An infrared LED in the foam ring of a flying toy must light only what is straight below, because a receiver elsewhere in the same ring looks for the echo. The LED is 3 mm across with a flange 3.8 mm wide and 1 thick; from the flange's back the lens reaches 5.2 mm forward, and two 0.5 mm square leads, 2.54 mm apart, go backward. The piece that holds it is glued into a 5.4 mm round channel, and propeller tips sweep past 10.5 mm in front of the flange's back. One per toy, 200,000 a year.

Light has to be stopped at the sides and the back, so the shape is a closed cup. Nylon filled with carbon black is opaque to infrared even at 0.6 mm, and it moulds well at that wall.

The 3.9 mm bore takes the flange with 0.1 mm of play and is 7.4 mm deep. The LED's back stops on the cup's floor, and the rim stands 2.2 mm beyond the lens, which cuts off light to the sides while staying about 3 mm short of the blades. Outside it is 5.3 mm across and 8 long, an easy fit in the channel.

Two 0.8 mm holes in the floor pass the leads. Each leaves about 0.25 mm² open beside its square lead, where light would escape backward, so the sleeve is glued in with black hot melt, which must also cover both holes. Bore and outside have a little draft, and the mouth is opened slightly to lead the LED in, so a plain two-part tool is enough.

The model, in FreeCAD:

```python
"""Emitter sleeve. A black cup, closed over the emitter's back and longer than its lens, so that light leaves it only downward. Origin at the centre of the mouth, which faces -z; the flange's back rests at z = 7.4."""

import math
import FreeCAD as App
import Part
from FreeCAD import Vector

PLAY = 0.1
LEAD_IN = 0.3
WALL = 0.6
DRAFT = 0.6
LED_FLANGE_D = 3.8
LED_PITCH = 2.54
SLEEVE_D = 5.3
SLEEVE_L = 8
LEAD_HOLE_D = 0.8


def lean(height, angle=DRAFT):
    return height * math.tan(math.radians(angle))


bore, depth = (LED_FLANGE_D + PLAY) / 2, SLEEVE_L - WALL
section = [(0, depth), (bore, depth), (bore + lean(depth), LEAD_IN), (bore + lean(depth) + 0.15, 0), (SLEEVE_D / 2, 0), (SLEEVE_D / 2 - lean(SLEEVE_L), SLEEVE_L), (0, SLEEVE_L), (0, depth)]
profile = Part.Face(Part.makePolygon([Vector(x, 0, z) for x, z in section]))
part = profile.revolve(Vector(0, 0, 0), Vector(0, 0, 1), 360)

rim = [e for e in part.Edges if isinstance(e.Curve, Part.Circle) and e.Curve.Center.z > SLEEVE_L - 0.01]
part = part.makeFillet(LEAD_IN, rim)

for side in (1, -1):
    part = part.cut(Part.makeCylinder(LEAD_HOLE_D / 2, WALL, Vector(0, side * LED_PITCH / 2, depth)))

result = part
Part.show(result)
```
